The outer end of a pool robot's hull is closed by this part, which also holds the side cover that carries the roller axles' ends. Heights are from the pool floor and widths from the centre line: it lies flat on the tub, which runs from 26 mm up, ±112 wide, past a knee at ±113, 72 up, to ±158 at 124, and fits inside the hood, whose inner arch has a radius of 215 mm about a point 13 mm below the floor, and whose inner sides stand at ±155 at its rim, 126 up, and lean in by 1 degree. M5 bolts hold it at ±88, 42 up and ±122, 110 up; a 30 mm shaft housing passes at 136 on the centre line, and two M5 tension bolts at ±45, 72 up, slide 2 up and 4 down. The cover seats 26 mm out from the tub's face, with 3.5 mm screws at ±53, 185; ±137, 139; ±66, 140; ±46, 40; and 0, 72, and can load them with 200 N sideways. Sun, chlorine, 4,000 a year.

Nine screw points have to stand 26 mm off a flat wall. Separate metal spacers would mean nine more pieces, so plate and posts are one moulding. ASA bears the sun and the pool water.

The wall is 3 mm thick and follows the hull's outline with 0.4 mm of play inside the hood. Each post is 8 mm across at its tip and widens by 0.6 degrees a side, so that it leaves the mould and is thickest at its root. If the nine share the 200 N, each takes 22 N on a lever of 23 mm: 22 × 23 ÷ 59 mm³ = 9 MPa. That leaves out the notch: if the posts met the wall in sharp corners, the stress there could more than double. A fillet of 1 mm radius round each post's root holds the rise to about 1.7 times, by the charts for shouldered shafts: 9 × 1.7 = 15 MPa, a third of the 45 MPa or so at which ASA yields. The cored holes suit thread-forming screws.

The tension bolts get slots 5.5 mm wide with 6 mm of travel, set 1 mm low because more of the travel is downward. The shaft housing's hole is 30.2 mm. Everything draws straight off the core, without slides.

The model, in build123d:

```python
"""Side plate. X is the width from the centre line, Y the height from the pool floor, and Z runs outward from the tub's face."""

from math import atan2, degrees, radians, tan
from build123d import *

WALL = 3
DRAFT = 1
RIB_DRAFT = 0.6
BOSS_FILLET = 1  # round the posts' roots, against the notch
PILOT = {2.9: 2.3, 3.5: 2.8, 4.2: 3.4}  # for thread-forming screws
CLEAR = {2.9: 3.2, 3: 3.4, 3.5: 3.9, 4: 4.5, 4.2: 4.6, 5: 5.5}
BOSS = {2.9: 6.5, 3.5: 8, 4.2: 9}
ARCH_R = 218
CROWN_Z = 205
ARCH_Z = CROWN_Z - ARCH_R
SKIRT_Y, RIM_Z = 158, 126
TUB_X1 = 357
FLOOR_Z, KNEE, SHOULDER_Z = 26, (113, 72), 124
TUB_SLOPE = degrees(atan2(SHOULDER_Z - KNEE[1], SKIRT_Y - KNEE[0]))
LIP_T = 1.8
TUB_BOLTS = [(s * y, z) for y, z in ((88, 42), (122, 110)) for s in (1, -1)]
DRIVE_Z = 136
CARRIER_BOLTS = [(45, 72), (-45, 72)]
CARRIER_TRAVEL = (2, 4)
POST_X = 383
COVER_SCREWS = [(s * y, z) for y, z in ((53, 185), (137, 139), (66, 140), (46, 40)) for s in (1, -1)] + [(0, 72)]
NOSE_D = 30


def slope(angle):
    return tan(radians(angle))


def outline(points, radius=0):
    with BuildSketch() as sketch:
        Polygon(*points, align=None)
        if radius:
            fillet(sketch.vertices(), radius)
    return sketch.face() if sketch.face().normal_at().Z > 0 else -sketch.face()


def mirrored(half):
    """A full outline from its right half."""
    return [*half, *((-x, y) for x, y in reversed(half) if x)]


def turned(points):
    """A profile of radii and heights, revolved about Z."""
    with BuildPart() as part:
        with BuildSketch(Plane.XZ):
            Polygon(*points, align=None)
        revolve(axis=Axis.Z)
    return part.part


def post(d, z0, z1, draft=0):
    """A round of diameter d at z0 that narrows toward z1, or widens if the draft is negative."""
    return turned([(0, z0), (d / 2, z0), (d / 2 - abs(z1 - z0) * slope(draft), z1), (0, z1)])


def pilot(screw, z0, z1):
    """A cored hole for a thread-forming screw, open at z0."""
    return post(PILOT[screw] + 0.1, z0, z1, RIB_DRAFT)


def arch(inset, low=RIM_Z, draft=DRAFT):
    """The shell's section, from the height low up."""
    half = SKIRT_Y - inset
    with BuildSketch() as sketch:
        Polygon(*mirrored([(half + (RIM_Z - low) * slope(draft), low), (half - 90 * slope(draft), RIM_Z + 90)]), align=None)
        with Locations((0, ARCH_Z)):
            Circle(ARCH_R - inset, mode=Mode.INTERSECT)
        fillet(sketch.vertices().group_by(Axis.Y)[-1], 4.5 - inset)
    return sketch.face()


def tub_section(inset, top=RIM_Z):
    """The tub's outline across its width, set in by a wall."""
    bend = inset * slope((90 - TUB_SLOPE) / 2)
    foot = KNEE[0] - (KNEE[1] - FLOOR_Z) * slope(DRAFT)
    edge = SKIRT_Y - inset * (WALL + 0.2 + LIP_T) / WALL
    edge_z = KNEE[1] + bend + (edge - KNEE[0] + inset) * slope(TUB_SLOPE)
    return mirrored([(foot - inset, FLOOR_Z + inset), (KNEE[0] - inset, KNEE[1] + bend), (edge, edge_z), (edge + (top - edge_z) * slope(DRAFT) * bool(inset), top)])


def carrier_slots():
    """The tension bolts slide up and down in these."""
    up, down = CARRIER_TRAVEL
    with BuildSketch() as sketch:
        with Locations(*((y, z + (up - down) / 2) for y, z in CARRIER_BOLTS)):
            SlotCenterToCenter(up + down, CLEAR[5], rotation=90)
    return sketch.faces()


def end_outline(play):
    """The outline of tub and shell together, inside the shell's wall."""
    with BuildSketch() as sketch:
        add(outline(tub_section(0)))
        add(arch(WALL + play, RIM_Z - 1))
    return sketch.face()


with BuildPart() as part:
    extrude(end_outline(0.4), amount=WALL, dir=(0, 0, 1))
    with Locations(*COVER_SCREWS):
        add(post(BOSS[3.5], POST_X - TUB_X1, WALL, -RIB_DRAFT))
    # Before any hole is cut, the posts' roots are the only closed edges on the wall's face
    fillet(part.edges().filter_by(lambda edge: edge.is_closed and abs(edge.center().Z - WALL) < 0.01), BOSS_FILLET)
    with Locations(*COVER_SCREWS):
        add(pilot(3.5, POST_X - TUB_X1, WALL), mode=Mode.SUBTRACT)
    with Locations(*TUB_BOLTS):
        Hole(CLEAR[5] / 2)
    extrude(carrier_slots(), amount=WALL, mode=Mode.SUBTRACT)
    with Locations((0, DRIVE_Z)):
        Hole(NOSE_D / 2 + 0.1)

result = part.part
```
